Between a cast track carriage and the robot base on it goes a cover that protects the carriage's bare milled top and is clamped under the base.

Datum: centre of the deck, x along the track. The milled ring is 1,006 outside and 700 inside; cables pass through the middle. Six holes through it, on a 760 circle, should be closed. Beyond x = -432, between y = 90 and 330, the casting is cut away for a motor.

The base lands on four pads, one in each quarter, from 226 to 407 out in x and y. Each is about 181 square, with the corner farthest from the centre cut off by 111 and the nearest by 94, so that the pads reach a radius of 503. Eight M24 bolts go down at (±365, ±275) and (±275, ±365). Two 20 mm pins stand at (320, -320) and (-320, 320), straight for 28 above the deck; the base needs 16 of that.

The arm tips the base with about 13 kN m, so the cover must not settle. Water may drip on it and people put tools there. Needed: 300 a year.

Whatever lies here is part of the bolted joint, so it has to be hard, even in thickness and free of paint, which would creep under the M24 bolts. I use 8 mm S355 plate, laser-cut and drilled, then electroplated with about 12 µm of zinc all over. All four pads then stand on one piece of the same sheet. Eight millimetres leaves the pins 20 mm of straight length in the base.

The zinc is there for the open top: dripping water and tools would soon take the oil off a bright plate, and bare S355 then rusts. Zinc also guards the steel in a small scratch. So thin a layer of metal does not creep under the bolts as paint does, and it adds only 0.02 mm to the thickness.

The outline is a ring 1,010 mm outside and 700 inside. It just covers the milled edge and the outer corners of the pads, closes the six holes, and leaves the cable opening free. A notch with 30 mm corners follows the casting round the motor.

The bolt holes are 25 mm and the pin holes 21 mm. The plate does not locate the base: the pins pass through with play and fit only in carriage and base, so the laser's accuracy and a drill are enough.

The model, in CadQuery:

```python
"""Deck plate."""

import cadquery as cq


def four(u, v):
    return [(u, v), (-u, v), (-u, -v), (u, -v)]


CLEAR = {3: 3.4, 5: 5.5, 6: 6.6, 8: 9, 10: 11, 12: 13.5, 16: 17.5, 20: 22, 24: 25}
DECK_PLATE = 8  # before zinc plating, which adds about 0.012 a side
DECK_RADIUS = 505
DECK_OPENING = 700
MOTOR_BAY = [(-432, 90), (-432, 330), (-700, 330), (-700, 90)]  # the carriage's casting gives way to the track motor
BASE_BOLTS = four(365, 275) + four(275, 365)
BASE_PINS = [(320, 320), (-320, -320)]
DECK_PINS = [(v, -u) for u, v in BASE_PINS]

motor_bay = cq.Workplane("XY").polyline(MOTOR_BAY).close().extrude(DECK_PLATE).edges("|Z").fillet(30)

deck = (
    cq.Workplane("XY")
    .circle(DECK_RADIUS)
    .circle(DECK_OPENING / 2)
    .extrude(DECK_PLATE)
    .cut(motor_bay)
)
bolt_holes = cq.Workplane("XY").pushPoints(BASE_BOLTS).circle(CLEAR[24] / 2).extrude(DECK_PLATE)
pin_holes = cq.Workplane("XY").pushPoints(DECK_PINS).circle(21 / 2).extrude(DECK_PLATE)

result = deck.cut(bolt_holes).cut(pin_holes)
```
